This shaft carries a slip clutch and drives the finger sector of a prosthetic hand at 7:1. Heights are from the lower plate's inner face, in mm.

- Bushes of 3.5 bore in both 3 mm plates; flange faces at 0.4 and 30.6.
- Sector: 91 teeth, module 0.5, 25 degrees, shift -0.5, centre distance 26, from 14.7 to 23.7, drifting 0.2 either way.
- Clutch wheel: conical bore, 15 degrees a side, 11.65 at height 4.0 to 12.5 at 5.6. Below it a disc with an 8.2 hole and flats 7.16 apart must turn with the shaft. A spring and an M8 × 0.5 nut, at 0.5 to 2.4, press them up with 710 N.
- A fixed barrel passes 4.05 from the shaft's axis, from 6.2 up to 24.2, and 3.75 above 25.2.

Full grip: 1.8 N m, and 565 N sideways from the sector. The clutch slips at 2.5 N m. Greased. 1,200 a year.

A ratio of 7 on 91 teeth gives 13 teeth, with shift +0.5 to match the sector. They are cut in the shaft itself, since so small a pinion leaves no room for a bore. The toothed length is 9.4 mm, which covers the sector's drift. The tips are turned down to 7.8 mm, which leaves a sound land on hardened teeth and 0.15 mm to the barrel.

The shank is 5.7 mm, just under the 5.75 mm tooth root, so the hob runs out freely. Beside the teeth the lower bush's 221 N acts at 15 mm: 3,300 / 18.2 = 180 MPa from the sector's push alone. Blends of 1.5 mm ease that corner.

Below, a 12.4 mm cone takes the wheel, and an M8 × 0.5 thread with flats 6.96 apart takes disc and nut. Shoulders at the 3.46 mm journals leave 0.35 mm of end play.

In 16MnCr5 the teeth and cone can be case-hardened over a tough core, while the threaded end stays soft. The shaft is turned and hobbed, then journals and cone are ground.

CAD program (CadQuery, mm):

```python
"""Layshaft. The lower plate's inner face, from which the brief counts heights, lies at Z = -21.5."""

import math
import cadquery as cq


def polar(radius, angle):
    return radius * math.cos(math.radians(angle)), radius * math.sin(math.radians(angle))


RUN = 0.04  # off a shaft that runs or slides
LEAD_IN = 0.3
PLATE = 3.04
FAR_TOP = -21.5
FAR_UNDER = FAR_TOP - PLATE
DRIVE_UNDER = 9.5
DRIVE_TOP = DRIVE_UNDER + PLATE
MODULE, BACKLASH = 0.5, 0.04
LAY_TEETH = 13
SECTOR_SHIFT = 0.5
PINION_ADDENDUM = 0.8  # the teeth are turned down to leave a land of 0.2 on their hardened tips
PRESSURE_ANGLE = 25
CORE = 3.2
CARRIER = 4.5
WEB = 2
HUB_SPACER = 5.7
INDEX_Z = -15
CARRIER_Z = INDEX_Z + CORE + HUB_SPACER
WEB_Z = CARRIER_Z + CARRIER
MIDDLE_Z = WEB_Z + WEB
RIM_WIDTH = 9
RIM_RISE = 1.8
LAY_D = 5.7
LAY_JOURNAL = 3.5
BUSH_FLANGE = 0.4
LAY_BLEND, LAY_FILLET = 1.5, 0.4
CONE_D, CONE_TOP, CONE_LENGTH, CONE_LAND, CONE_TAPER = 12.4, -15.9, 1.35, 0.2, 2 * math.tan(math.radians(15))
CLUTCH_THREAD_D = 8
CLUTCH_KEY = 7
CONE_Z = CONE_TOP - CONE_LENGTH
SHAFT_FOOT, SHAFT_HEAD = FAR_TOP + BUSH_FLANGE + 0.1, DRIVE_UNDER - BUSH_FLANGE - 0.25  # 0.35 of end play; the machined faces round it stray 0.2 in all
LAY_TEETH_Z = (MIDDLE_Z + RIM_RISE - RIM_WIDTH - 0.2, MIDDLE_Z + RIM_RISE + 0.2)


def tip_d(module, teeth, shift=0, addendum=1):
    return module * (teeth + 2 * addendum + 2 * shift)


def flank(module, teeth, shift, backlash, addendum=1, dedendum=1.25):
    """Radius and half angle of an involute tooth, from root to tip."""
    pitch, pressure = module * teeth / 2, math.radians(PRESSURE_ANGLE)
    base, root, tip = pitch * math.cos(pressure), pitch + module * (shift - dedendum), pitch + module * (shift + addendum)
    involute = lambda angle: math.tan(angle) - angle
    half = (module * (math.pi / 2 + 2 * shift * math.tan(pressure)) - backlash) / (2 * pitch) + involute(pressure)
    points = [(r, math.degrees(half - involute(math.acos(min(base / r, 1))))) for r in (base, 0.6 * base + 0.4 * tip, tip)]
    return [(root, points[0][1])] + points


def stepped(start, *steps, edge):
    """One side of a turned piece as (radius, z), from steps (diameter, z at its end; a cone has two diameters), with both ends chamfered."""
    points, z = [], start
    for *diameters, end in steps:
        points += [point for point in ((diameters[0] / 2, z), (diameters[-1] / 2, end)) if point not in points]
        z = end
    (r0, z0), (r1, z1) = points[0], points[-1]
    return [(r0 - edge, z0), (r0, z0 + edge), *points[1:-1], (r1, z1 - edge), (r1 - edge, z1)]


def cone_d(z):
    return CONE_D + CONE_TAPER * (z - CONE_TOP + CONE_LAND)


LAY_TIP_D = tip_d(MODULE, LAY_TEETH, SECTOR_SHIFT, PINION_ADDENDUM)
LAY_RUN_OUT = LAY_TEETH_Z[0] - (LAY_TIP_D - LAY_D) / 2, LAY_TEETH_Z[1] + (LAY_TIP_D - LAY_D) / 2
LAYSHAFT = stepped(FAR_UNDER + 0.3, (LAY_JOURNAL - RUN, SHAFT_FOOT), (CLUTCH_THREAD_D, CONE_Z), (cone_d(CONE_Z), CONE_D, CONE_TOP - CONE_LAND), (CONE_D, CONE_TOP), (LAY_D, LAY_RUN_OUT[0]),
                   (LAY_D, LAY_TIP_D, LAY_TEETH_Z[0]), (LAY_TIP_D, LAY_TEETH_Z[1]), (LAY_TIP_D, LAY_D, LAY_RUN_OUT[1]), (LAY_D, SHAFT_HEAD), (LAY_JOURNAL - RUN, DRIVE_TOP - 0.4), edge=LEAD_IN)
LAY_CORNERS = {LAY_BLEND: [(LAY_D / 2, z) for z in (CONE_TOP, *LAY_RUN_OUT)],
               LAY_FILLET: [(CLUTCH_THREAD_D / 2, CONE_Z), *(((LAY_JOURNAL - RUN) / 2, z) for z in (SHAFT_FOOT, SHAFT_HEAD))]}


def gaps(plane, module, teeth, shift=0, backlash=BACKLASH, addendum=1):
    """What the hob takes out of a blank, drawn on a workplane, with a tooth on +X."""
    side = flank(module, teeth, shift, backlash, addendum=addendum + 0.05)
    pitch_angle = 360 / teeth
    sketch = plane.circle(tip_d(module, teeth, shift) / 2 + module).moveTo(*polar(side[0][0], -side[0][1]))
    for k in range(teeth):
        turn = k * pitch_angle
        rise, fall = ([polar(r, turn + way * a) for r, a in side] for way in (-1, 1))
        sketch = (
            sketch.lineTo(*rise[1])
            .threePointArc(rise[2], rise[3])
            .threePointArc(polar(side[-1][0], turn), fall[3])
            .threePointArc(fall[2], fall[1])
            .lineTo(*fall[0])
            .threePointArc(polar(side[0][0], turn + pitch_angle / 2), polar(side[0][0], turn + pitch_angle - side[0][1]))
        )
    return sketch.close()


part = (
    cq.Workplane("XZ")
    .polyline([(0, LAYSHAFT[0][1]), *LAYSHAFT, (0, LAYSHAFT[-1][1])])
    .close()
    .revolve(360, (0, 0, 0), (0, 1, 0))
)
for radius, corners in LAY_CORNERS.items():
    part = (
        part.edges("%CIRCLE")
        .filter(lambda e: any(math.dist((e.radius(), e.Center().z), corner) < 1e-3 for corner in corners))
        .fillet(radius)
    )

hobbed = gaps(
    cq.Workplane("XY", origin=(0, 0, LAY_RUN_OUT[0] - 1)), MODULE, LAY_TEETH, SECTOR_SHIFT, addendum=PINION_ADDENDUM
).extrude(LAY_RUN_OUT[1] - LAY_RUN_OUT[0] + 2)
part = part.cut(hobbed)

# flats for the clutch disc
flats = (
    cq.Workplane("XY", origin=(0, 0, CONE_Z - 5))
    .pushPoints([(0, way * (CLUTCH_KEY - RUN + 2) / 2) for way in (1, -1)])
    .rect(CLUTCH_THREAD_D, 2)
    .extrude(5)
)
result = part.cut(flats)
```
